Two wheels drive an 11 kg robotic mower over wet lawn and up 30% slopes. Work from the shoulder on the axle where the nut's washer seats.

- The axle is 12 across and lies 105 above the ground.
- A metal hexagon, 24 across flats and 16 long, turns with the axle; its outer end is 3 inboard of the shoulder.
- The seal housing ends 20 inboard of the shoulder.
- A separate trim disc covers the outside, held by five 2.9 mm screws from the inboard side on a 56 radius.
- Load 54 N; torque 3.5 N m steady, 7 N m peak.
- Cut grass must not pack the tread.

The plant needs 100,000 a year.

Grip comes from lugs, not from a soft tyre, so the whole wheel can be one PP moulding, a material that wet grass hardly sticks to. The tread is a ring at a radius of 98 mm and 30 mm wide. Its draft thins it from 3.6 mm at the web to 3.0 mm at the outer edge, and on the inner side from 3.0 mm to 2.4 mm. Lugs 7 mm high bring it to 105 mm. There are twelve in each of two rows, and the rows are staggered so that one lug or another is always close to biting. The parting line runs between the rows, and each row draws its own way.

A 3 mm web in the middle fills the space between hexagon and washer. On its inner side ten ribs join the tread to a hexagonal socket 13 mm deep. At 7 N m each flat takes 7,000 / (6 × 4.6) = 250 N, a mean pressure near 3 MPa on the loaded half, which PP bears. The outer side stays open for the trim disc.

The part in build123d (millimetres):

```python
"""Drive wheel. z runs outward along the axle from the tread's inner edge; the axle's shoulder lies at z = 15."""

import math
from build123d import *

WALL = 3
SMALL_CLEAR = 3.3
WHEEL_R = 105
TREAD_R = 98
TREAD_WALL = 3.4
WHEEL_WIDTH = 30
LUGS = 12
SPOKES = 5
SPOKE_TURN = 103
FACE_SCREW_R = 56
HUB_FLATS = 24
SHAFT_D = 12


def lean(height, draft):
    return abs(height) * math.tan(math.radians(draft))


def oblong(x0, x1, y0, y1, r=0):
    return [(x0, y0, r), (x1, y0, r), (x1, y1, r), (x0, y1, r)]


def sketch(corners, grow=0.0, on=Plane.XY):
    """A face through corners (u, v) or (u, v, radius), grown outward by grow."""
    points, radii = [Vector(c[0], c[1]) for c in corners], [c[2] if len(c) > 2 else 0 for c in corners]
    if sum(a.cross(b).Z for a, b in zip(points, points[1:] + points[:1])) < 0:
        points, radii = points[::-1], radii[::-1]
    bends = []
    for k, (p, r) in enumerate(zip(points, radii)):
        a, b = (p - points[k - 1]).normalized(), (points[(k + 1) % len(points)] - p).normalized()
        turn, out = math.atan2(a.cross(b).Z, a.dot(b)), Vector(a.Y + b.Y, -a.X - b.X).normalized()
        p, r = p + out * (grow / math.cos(turn / 2)), r and max(r + grow * math.copysign(1, turn), 0.4)
        run = r * abs(math.tan(turn / 2))
        bends.append((p - a * run, p - out * math.copysign(r / math.cos(turn / 2) - r, turn), p + b * run, r))
    edges = []
    for (start, middle, end, r), following in zip(bends, bends[1:] + bends[:1]):
        edges += ([Edge.make_three_point_arc(start, middle, end)] if r else []) + [Edge.make_line(end, following[0])]
    return on * Face(Wire(edges))


def section(corners):
    """A sketch in the xz plane: (radius, z) for a revolve, or (x, z) for a side view."""
    return sketch(corners, on=Plane.XZ)


def tiers(corners, levels, ruled_sides=True):
    """A solid through the outline at levels (z, grow)."""
    return Solid.make_loft([sketch(corners, grow, Plane.XY.offset(z)).outer_wire() for z, grow in levels], ruled_sides)


def prism(corners, z0, z1, draft=1.0, grow=0.0):
    """The outline at z0, narrowing toward z1."""
    return tiers(corners, [(z0, grow), (z1, grow - lean(z1 - z0, draft))])


def cone(d, z0, z1, draft=1.0, at=(0, 0)):
    """A round boss or hole, d across at z0 and narrowing toward z1."""
    base = Plane((at[0], at[1], z0), x_dir=(1, 0, 0), z_dir=(0, 0, z1 - z0))
    return Solid.make_cone(d / 2, d / 2 - lean(z1 - z0, draft), abs(z1 - z0), base) if draft else Solid.make_cylinder(d / 2, abs(z1 - z0), base)


def bore(d, z0, z1, at=(0, 0)):
    return cone(d, z0, z1, 0, at)


def circle_of(r, count, start=0):
    return [(r * math.cos(a), r * math.sin(a)) for a in (math.radians(start + 360 * k / count) for k in range(count))]


FACE_SCREWS = circle_of(FACE_SCREW_R, SPOKES, SPOKE_TURN + 180 / SPOKES)
WEB_Z = WHEEL_WIDTH / 2

inside, hub = TREAD_R - TREAD_WALL, [(x, y) for x, y in circle_of((HUB_FLATS + 0.2) / math.sqrt(3), 6)]
lug = [(TREAD_R - 2, -3.4), (WHEEL_R - 0.03, -2), (WHEEL_R - 0.03, 2), (TREAD_R - 2, 3.4)]
with BuildPart() as wheel:
    revolve(section([(SHAFT_D / 2 + 0.2, WEB_Z), (inside - 0.2, WEB_Z), (inside, WHEEL_WIDTH), (TREAD_R - 0.4, WHEEL_WIDTH), (TREAD_R, WEB_Z), (TREAD_R - 0.4, 0), (inside + 0.6, 0), (inside + 0.3, WEB_Z - WALL), (SHAFT_D / 2 + 0.2, WEB_Z - WALL)]), Axis.Z)
    with PolarLocations(0, LUGS):
        add(prism(lug, WEB_Z, WHEEL_WIDTH - 1))
    with PolarLocations(0, LUGS, 180 / LUGS):
        add(prism(lug, WEB_Z, 1))
    # ribs and the hub's socket on the inner side
    add(prism(hub, WEB_Z - WALL, -1, 1, 3.2))
    with PolarLocations(0, 2 * SPOKES, SPOKE_TURN + 90 / SPOKES):
        add(prism(oblong(13, inside + 1.5, -1.1, 1.1), WEB_Z - WALL, 2))
    add([prism(hub, -1, WEB_Z - WALL, 0.55, 0.12)] + [bore(SMALL_CLEAR, 0, WEB_Z, at) for at in FACE_SCREWS], mode=Mode.SUBTRACT)

result = wheel.part
```
